- Coloured frame round the power button on a toy robot's chest. It guides the button and keeps it from falling out.
- Datum: a flat pad inside the ABS chest shell, centred on the button; z toward the front (mm).
- The shell's opening is a rounded square, 22.3 wide near the pad and 22.1 at the front. The pad is 25.4 wide.
- The visible face lies 6 in front of the pad at the centre and leans back 4°, like the chest.
- The button is a rounded square, 16.6 wide at its face and 16.8 at its root. Its flange comes up from behind and must stop at z −1.2.
- A thumb that misses the button may push on the frame with 50 N.
- 30,000 a year.

A frame put in from the front would show its joint and could be prised out. This one goes in from behind, and a flange 25.2 mm wide and 1.2 mm thick is cemented to the pad. ABS suits that, since it bonds to the shell with solvent.

A 50 N push inward tries to pull the flange off. It has about 125 mm² of joint, so the cement sees 0.4 MPa on average. But a thumb presses on one side, about 10 mm off the centre, and tilts the frame: the near edge of the joint then sees about 1 MPa. A sound solvent joint in ABS bears several times that.

The flange's back also stops the button, which needs no clip of its own. The opening leaves about 0.2 mm a side round the button and widens slightly to the rear, which is the draft for the core. The rim is about 2.5 mm wide, and bevels take its outer edge down to the leaning face.

The part is injection moulded, parted and gated on the hidden flange, so neither of these marks shows on the chest. The core also meets the cavity at the opening's front edge, and must shut tightly there, or flash shows and rubs on the button. A faint weld line crosses the rim opposite the gate.

The part in CadQuery (millimetres):

```python
"""Button surround."""

import math
import cadquery as cq

BUTTON_Y = -52.6
BUTTON_TILT = 4
BUTTON_HALF = 8.3
SURROUND_HALF = 11
BUTTON_FULL = 3.4
BUTTON_PAD = -46.6
BUTTON_FLANGE = 1.2


def sin(degrees):
    return math.sin(math.radians(degrees))


def cos(degrees):
    return math.cos(math.radians(degrees))


def oval(plane, half, up, down=None, full=2.0, full_down=None, start=90, count=32):
    """A closed smooth outline about the origin: fullness 2 is an ellipse, 4 nearly a rounded square."""
    points = []
    for k in range(count):
        c, s = cos(start + 360 * k / count), sin(start + 360 * k / count)
        n, high = (full, up) if s >= 0 else (full_down or full, down or up)
        reach = (abs(c) ** n + abs(s) ** n) ** (-1 / n)
        points.append((half * c * reach, high * s * reach))
    return cq.Workplane(plane).spline(points, periodic=True, parameters=list(range(count + 1)), makeWire=True)


def button_outline(plane, half):
    return oval(plane, half, half, full=BUTTON_FULL, start=-90, count=24)


def button_face(below):
    """The leaning face of button and surround, seen from the pad in the shell."""
    return cq.Plane((0, 0, BUTTON_PAD - BUTTON_Y - below), (1, 0, 0), (0, sin(BUTTON_TILT), cos(BUTTON_TILT)))


def loft(sections, ruled=False):
    wires = [button_outline(plane, half).val() for plane, half in sections]
    return cq.Workplane(obj=cq.Solid.makeLoft(wires, ruled))


surround = loft(
    [
        (cq.Plane.XY(), SURROUND_HALF + 0.08),
        (button_face(1.3), SURROUND_HALF),
        (button_face(0.5), SURROUND_HALF - 0.5),
        (button_face(0), SURROUND_HALF - 1.6),
    ],
    ruled=True,
)
flange = button_outline(cq.Plane.XY(), SURROUND_HALF + 1.6).extrude(-BUTTON_FLANGE)
opening = loft([(cq.Plane.XY((0, 0, z)), BUTTON_HALF + more) for z, more in ((-2, 0.35), (8, 0.2))])

result = surround.union(flange).cut(opening)
```
